Design the spring that brings a stroke counter's lever back. It sits round a 6.2 mm hub that turns with the lever. Datum: the hub's axis and the crank plate at its left end. Axial room is 2.8 mm, and radial room is 4.2 mm from the axis. Further out the right wall stands 0.3 mm nearer, except in a 1.5 mm wide slot for the fixed leg, which runs at +36.7° to 8.4 mm from the axis. One end pushes on a 1.5 mm pin on the crank, 6.8 mm from the axis and 1.3 mm high. This pin moves from −25° to +25° and may sink 4° further at rest. The other end bears at the right on the near side of a fixed post, 4.6 mm wide, centred 6.5 mm out at +60°. The torque should be at least 5 N mm at rest and at most 20 N mm at the end of the stroke. It has to last 4 million strokes, at up to 400 a minute, thinly greased, at −20 to +55 °C. Yearly need: 100,000.

Between 2.8 mm of length and 4.2 mm of radius, a torsion spring with two radial legs fits. I take 0.55 mm spring steel wire on a 7.2 mm mean diameter. Nearly 3.8 turns at 0.58 mm pitch make it 2.74 mm long.

Its rate is 206,000 × π × 0.55⁴/64 over π × 7.2 × 3.8 mm of wire, about 10.8 N mm per radian. Fitted with 43° of wind, of which up to 4° is lost when the pin sinks, it gives about 7 N mm at rest and 17.5 N mm after the stroke. Bending stress is then 32 × 17.5/(π × 0.55³) = 1,070 MPa. The legs' side pressure adds to that, so the life needs a test.

It is wound left-handed, so the stroke closes the coil. The inside shrinks from 6.65 to about 6.39 mm and still clears the hub. The legs leave the coil through gentle bends and run 3 mm straight, to 7.65 mm from the axis, which takes them past the pin and past the middle of the post. The wire is stress-relieved after coiling.

CAD program (CadQuery, mm):

```python
"""Return spring, drawn as fitted at rest, wound 43° from its free shape.

The first leg bears on the crank's pin, the last on the fixed post; the stroke winds it tighter.
Z = 0 is the middle of the first leg's wire, 0.31 mm right of the crank plate, and +Z points right.
Turned by -30.8° about Z, the part stands at the brief's angles.
"""

from math import asin, cos, degrees, radians, sin, sqrt
import cadquery as cq

POST_R = 6.5
POST_D, STOP_AT = 4.6, 60  # the fixed post's width and angle
STROKE = 50
CRANK_R = 6.8
CRANK_PIN_D = 1.5
WIRE_D, COIL_R, COIL_PITCH, KNEE_R, LEG_L = 0.55, 3.6, 0.58, 1.2, 3
KNEE = degrees(asin(KNEE_R / (COIL_R + KNEE_R)))  # the share of a turn that the bend into a leg takes
LEG_ROOT = sqrt((COIL_R + KNEE_R) ** 2 - KNEE_R ** 2)
FIXED_LEG = STOP_AT - degrees(asin((POST_D + WIRE_D) / 2 / POST_R))
MOVING_LEG = -STROKE / 2 + degrees(asin((CRANK_PIN_D + WIRE_D) / 2 / CRANK_R))
COIL_ANGLE = 4 * 360 + MOVING_LEG - FIXED_LEG - 2 * KNEE
COIL_L = COIL_PITCH * COIL_ANGLE / 360


def polar(radius, angle, z=0):
    return cq.Vector(radius * cos(radians(angle)), radius * sin(radians(angle)), z)


def bend(a, b):
    return cq.Edge.makeSpline([a.endPoint(), b.startPoint()], tangents=[a.tangentAt(1), b.tangentAt(0)])


first = cq.Edge.makeLine(polar(LEG_ROOT + LEG_L, KNEE), polar(LEG_ROOT, KNEE))
coil = cq.Wire.makeHelix(COIL_PITCH, COIL_L, COIL_R, lefthand=True).Edges()[0]
last = cq.Edge.makeLine(
    polar(LEG_ROOT, -COIL_ANGLE - KNEE, COIL_L), polar(LEG_ROOT + LEG_L, -COIL_ANGLE - KNEE, COIL_L)
)
path = cq.Wire.assembleEdges([first, bend(first, coil), coil, bend(coil, last), last])

spring = (
    cq.Workplane(cq.Plane(origin=first.startPoint(), normal=first.tangentAt(0)))
    .circle(WIRE_D / 2)
    .sweep(path, transition="transformed")
)

result = spring
```
